- Stops an encoder's body from turning while its hub runs with a motor shaft.
- Datum: shaft axis; x and y lie in the plate's plane.
- Motor side: two Ø8 pads with M3 threads at x = ±27.5.
- Encoder side: two Ø7 pads with M3 threads at y = ±20, on the plate's other face.
- A Ø9 shaft turns in the middle; the encoder's Ø15 hub starts 0.7 from the plate.
- Shaft run-out 0.03; the encoder's bearings should see no more than 3 N from it. Small movements along the shaft must also pass.
- Round the axis it must be stiff, or the position signal lags.
- The encoder's zero needs about ±2° of adjustment.
- Room: Ø66. On the motor side a rim lies level with the pads, and whatever moves must stay inside its Ø58 bore.
- Endless cycles at up to 3,000 rpm. 20,000 a year.

Run-out asks for give in x and y, the signal for stiffness in rotation. A cross flexure does both in one flat sheet, stamped from hard 301 strip 0.3 mm thick.

- **Leaves:** four, each 0.8 mm wide. Two run along y and give in x, toward the motor's pads; two run along x and give in y, toward the encoder's. Torque only pulls or pushes them lengthwise.
- **Stiffness:** each encoder leaf is two halves about 13.5 mm long, so the pair gives 4 × 12EI/L³ = 47 N/mm. The other pair's halves are 12 mm long, which gives 67 N/mm. At 0.03 mm the encoder's bearings see about 2 N at most.
- **Thickness:** 0.3 mm also lets the leaves bend along the shaft.
- **Slots:** the motor-side holes are 2 mm longer than wide, which turns the encoder by ±2.1°.
- **Middle:** a 20 mm hole lets the shaft through, and is 2.5 mm larger in radius than the hub close behind it.

CAD program (build123d, mm):

```python
"""Spring plate. A cross flexure: two leaves to the motor give along x, two to the encoder along y, and all along the shaft.
Torque loads them only lengthwise. The slots allow the encoder's zero to be set."""

import math
from build123d import *

PAD_R = 27.5
M3_HOLE = 3.4
SPRING_T, SPRING_D, SPRING_BORE, SPRING_EAR, SPRING_NECK, SPRING_SLOT = 0.3, 57, 20, (7, 9), 4, 2
LEAF_W, LEAF_R, LEAF_SLIT, PAD_LEAF_L, ENCODER_LEAF_L = 0.8, 23, 1, 28, 34
ENCODER_PAD_D = 7
ENCODER_SCREW_R = 20


def turned(x, y, degrees):
    a = math.radians(degrees)
    return x * math.cos(a) - y * math.sin(a), x * math.sin(a) + y * math.cos(a)


def pattern(x, y, count=4, start=0):
    return [turned(x, y, start + 360 * k / count) for k in range(count)]


PADS = pattern(PAD_R, 0, 2)
ENCODER_SCREWS = pattern(0, ENCODER_SCREW_R, 2)

window = ENCODER_PAD_D / 2 + LEAF_SLIT - LEAF_W / 2
with BuildPart() as plate:
    with BuildSketch() as flat:
        Rectangle(2 * LEAF_R + LEAF_W, 2 * ENCODER_SCREW_R + LEAF_W)
        Circle(SPRING_D / 2, mode=Mode.INTERSECT)
        with PolarLocations(LEAF_R - (LEAF_W + LEAF_SLIT) / 2, 2):
            SlotOverall(PAD_LEAF_L, LEAF_SLIT, rotation=90, mode=Mode.SUBTRACT)
        with PolarLocations(ENCODER_SCREW_R - (LEAF_W + window) / 2, 2, start_angle=90):
            RectangleRounded(window, ENCODER_LEAF_L, 1, mode=Mode.SUBTRACT)
        with Locations(*ENCODER_SCREWS):
            Circle(ENCODER_PAD_D / 2)
        with PolarLocations((LEAF_R + PAD_R) / 2, 2):
            Rectangle(PAD_R - LEAF_R, SPRING_NECK)
        with Locations(*[(math.copysign(LEAF_R + LEAF_W / 2 + LEAF_SLIT + SPRING_EAR[0] / 2, x), y) for x, y in PADS]):
            RectangleRounded(*SPRING_EAR, 1.5)
        fillet([v for v in flat.vertices() if math.isclose(abs(v.Y), SPRING_NECK / 2) or 0 < abs(v.X) < ENCODER_PAD_D / 2 - 0.001 and abs(abs(v.Y) - ENCODER_SCREW_R) < LEAF_W], 0.4)
        Circle(SPRING_BORE / 2, mode=Mode.SUBTRACT)
        with Locations(*PADS):
            SlotCenterToCenter(SPRING_SLOT, M3_HOLE, rotation=90, mode=Mode.SUBTRACT)
        with Locations(*ENCODER_SCREWS):
            Circle(M3_HOLE / 2, mode=Mode.SUBTRACT)
    extrude(amount=SPRING_T)

result = plate.part
```
